A compression spring on a flat guide rod needs an anchor between two steel sheets that lie 21 mm apart, face to face; the upper is 2 mm thick, the lower 3 mm. The rod is 4 mm thick and 4.8 mm wide here, with its middle 10.7 mm above the lower sheet. It always points at one fixed centre, swings 17.6° to each side of its middle line and slides 14.4 mm through the anchor. The spring bears through a flat washer, 17 mm across with a 6.4 mm bore, which has to stay square to the rod. Its force peaks at 535 N. Openings may be cut in both sheets, up to 14 mm behind the centre and 29 mm to each side. The place is dry; 2,000 anchors are made a year.

The washer stays square to a swinging rod if it rocks on a round nose whose centre is the rod's own centre. A single bend gives that nose: 4 mm S355MC, the cold-forming grade, bent to an inner radius of 4 mm has an outer radius of 8 mm. I place the bend's centre on the rod's centre, so the spring's seat also keeps its distance at every angle.

Two wings run back from the nose at 60° to the middle line. Their ends carry tenons 8 mm long, which pass through the upper and lower sheets and locate the bracket without screws.

A slot 4.6 mm high through the nose passes the 4 mm rod and runs on past the bend into both wings, giving room for the swing. It leaves 16.4 mm of height. The tenons need play in their openings, so the wings bend before the openings' ends can keep them from spreading. Each wing's tenons then bear square to it with 535/(2 sin 60°) = 309 N, 20 mm along the wing from where the two wings' middle lines meet. That puts 6,180 N mm on a section modulus of 16.4 x 4²/6 = 43.7 mm³: 141 MPa, against a yield of 355 MPa. Laser cutting and one bend suit the quantity.

CAD program (OpenSCAD, mm):

```openscad
// Spring bracket. Tenoned into the upper and lower sheets. The guide rod slides through its nose, on which the spring's washer rocks.

$fn = 96;
eps = 0.01;

END_T = 2;
LEVER_T = 3;
CRANK_T = 4;
PLAY = 0.2;
DOOR_Z = 20;
BOX_H = 432.5;
BOX_Z = DOOR_Z + 2.5;
LID = BOX_Z + BOX_H;
CEIL = LID - END_T;
CRANK_Z = CEIL - 16.5;
FRAME_Z = CEIL - 21;
ROD_Z = CRANK_Z + 1.5 * CRANK_T + PLAY;
WING_L = 24;
WING_ANGLE = 60;
WING_SLOT = 6;
TENON = 8;
WING_ROOT = [-1.5 * CRANK_T / sin(WING_ANGLE), 0];

height = CEIL - FRAME_Z;
wings = [-WING_ANGLE, WING_ANGLE];

function polar(r, angle, about = [0, 0]) = about + r * [cos(angle), sin(angle)];

// Points of an arc about the origin, from angle a to angle b.
function arc(r, a, b) =
    let (n = ceil($fn * abs(b - a) / 360))
    [for (i = [0:n]) polar(r, a + (b - a) * i / n)];

// The section of the bent strip. Its bend is centred on the origin.
module strip(t) {
    a = 90 + WING_ANGLE;
    b = 270 - WING_ANGLE;
    low = polar(WING_L, wings[0], WING_ROOT);
    high = polar(WING_L, wings[1], WING_ROOT);
    polygon(concat(
        arc(2 * t, a, b),
        [polar(t / 2, b, low), polar(-t / 2, b, low)],
        arc(t, b, a),
        [polar(-t / 2, a, high), polar(t / 2, a, high)]
    ));
}

// Places children at the root of each wing, with x along the wing.
module on_wings() {
    for (a = wings)
        translate(WING_ROOT) rotate(a) children();
}

// Cuts the strip back to the shoulders of the tenons.
module shoulders(z, h) {
    on_wings()
        translate([-WING_SLOT, -CRANK_T, z])
            cube([WING_SLOT + WING_L - TENON, 2 * CRANK_T, h]);
}

difference() {
    translate([0, 0, -LEVER_T])
        linear_extrude(LEVER_T + height + END_T) strip(CRANK_T);

    // The ends of the spring bracket's wings stay as tenons.
    shoulders(-LEVER_T - eps, LEVER_T + eps);
    shoulders(height, END_T + eps);

    // Slot through the nose
    on_wings()
        translate([0, 0, ROD_Z - FRAME_Z])
            cube([2 * WING_SLOT, 2 * CRANK_T, CRANK_T + 3 * PLAY], center = true);
}
```
